At each end of a stator tooth the winding has to turn round without touching iron or sliding off. This part does that, two to a tooth.

Use the end of the steel stack as height zero and the motor's axis for radii. The tooth is 9 mm wide and runs from radius 35 to 50, with the next one 30° away. Its shoe reaches in to radius 33 and leaves a mouth 3 mm wide beside the next shoe, along which the needle travels. Film linings stand on both flanks, 4.55 to 4.8 mm from the tooth's middle, and rise 3 mm above the stack. The coil is 62 turns of 0.85 mm wire, laid tight by a needle. Its head rises to 7.2 mm at the bore end and to 10 mm at the yoke.

Stay between radius 33 and 54, and below 11 mm. The drive is 400 V, and the winding may reach 155 °C. We use 144,000 a year.

Wire at 155 °C under winding pull rules out the common nylons. PPS with 40% glass stays stiff there and flows into thin walls, so the cap is injection moulded.

It is a saddle between two cheeks. The saddle is 8.9 mm wide, to sit between the films, and 4 high, so the wire turns 1 mm above their ends. Its upper edges have a radius of 1 mm for the wire's sake.

The inner cheek is 8 mm high and the outer 10.5, each a little above the coil head beside it. They are 15.6 and 25.6 wide, following the coil as it widens toward the yoke.

The inner cheek's ends slant by 15°, from 15.6 wide on the coil's side to 14.8 on the bore's, which keeps the whole mouth free for the needle. With square ends its corners would stand 0.38 mm over the slot's mouth on the bore side, at radius 33.45, and with the next cheek they would leave 2.25 mm of the 3, hardly room for a needle that carries 0.85 wire.

Cheeks are 1.5 thick at the foot, and the draft thins the inner one to 1.2 and the outer to 1.1 at the top. A pocket 2.5 deep cores out the saddle from below and leaves about the same wall everywhere, so it doesn't sink. One degree of draft lets it leave the mould.

The model, in build123d:

```python
"""Bobbin. A cap for one end of a tooth, between the ends of two slot liners; z = 0 lies on the stack."""

import math
from build123d import *

TOOTH_W = 9
SHOE_X = 35
YOKE_X = 50
BOBBIN_PLAY, BOBBIN_WALL, BOBBIN_SADDLE, BOBBIN_SADDLE_R, BOBBIN_DRAFT = 0.05, 1.5, 4, 1, 1
BOBBIN_INNER, BOBBIN_OUTER = (15.6, 8, 3), (25.6, 10.5, 5)  # cheeks: width, height, corner radius
BOBBIN_SLANT = 15  # of the inner cheek's ends, which follow the slots' mouths and are 14.8 apart at the bore


def drafted(outline, z0, z1, angle, edge=0):
    """The outline at full size at z0, drawn in by the draft toward z1, where its edge may be rounded."""
    way = math.copysign(1, z1 - z0)
    with BuildPart() as body:
        extrude(Pos(0, 0, z0) * outline, amount=abs(z1 - z0), dir=(0, 0, way))
        walls = body.faces().filter_by(lambda face: abs(face.normal_at().Z) < 0.5)
        draft(walls, Plane((0, 0, z0), z_dir=(0, 0, way)), angle)
        if edge:
            fillet(body.faces().sort_by(Axis.Z)[-1 if way > 0 else 0].edges(), edge)
    return body.part


def bobbin_skin():
    inner_x, outer_x = SHOE_X - BOBBIN_PLAY - BOBBIN_WALL / 2, YOKE_X + BOBBIN_PLAY + BOBBIN_WALL / 2
    with BuildPart() as skin:
        for x, thickness, (width, height, corner) in ((inner_x, BOBBIN_WALL, BOBBIN_INNER), (outer_x, BOBBIN_WALL, BOBBIN_OUTER),
                                                      ((inner_x + outer_x) / 2, outer_x - inner_x, (TOOTH_W - 2 * BOBBIN_PLAY, BOBBIN_SADDLE, BOBBIN_SADDLE_R))):
            with BuildSketch(mode=Mode.PRIVATE) as foot:
                with Locations((x, 0)):
                    Rectangle(thickness, width)
            wall = drafted(foot.sketch, 0, height, BOBBIN_DRAFT)
            add(wall.fillet(corner, wall.edges().filter_by(Axis.X).group_by(Axis.Z)[-1]))
    return skin.part


def bobbin_pocket():
    """Cores out the saddle."""
    with BuildSketch() as pocket:
        with Locations(((SHOE_X + YOKE_X) / 2, 0)):
            RectangleRounded(YOKE_X - SHOE_X, TOOTH_W - 2 * BOBBIN_WALL, BOBBIN_SADDLE_R)
    return drafted(pocket.sketch, 0, BOBBIN_SADDLE - BOBBIN_WALL, BOBBIN_DRAFT)


def needle_ways():
    """Slant the inner cheek's ends, from its corners on the coil's side; they widen upward, to give those ends their draft."""
    with BuildSketch() as way:
        with Locations((SHOE_X - BOBBIN_PLAY, BOBBIN_INNER[0] / 2)):
            Rectangle(4 * BOBBIN_WALL, BOBBIN_WALL, rotation=BOBBIN_SLANT, align=(Align.CENTER, Align.MIN))
    with BuildPart() as ways:
        add(drafted(way.sketch, 0, BOBBIN_INNER[1], -BOBBIN_DRAFT))
        mirror(about=Plane.XZ)
    return ways.part


with BuildPart() as bobbin:
    add(bobbin_skin())
    add(bobbin_pocket(), mode=Mode.SUBTRACT)
    add(needle_ways(), mode=Mode.SUBTRACT)

result = bobbin.part
```
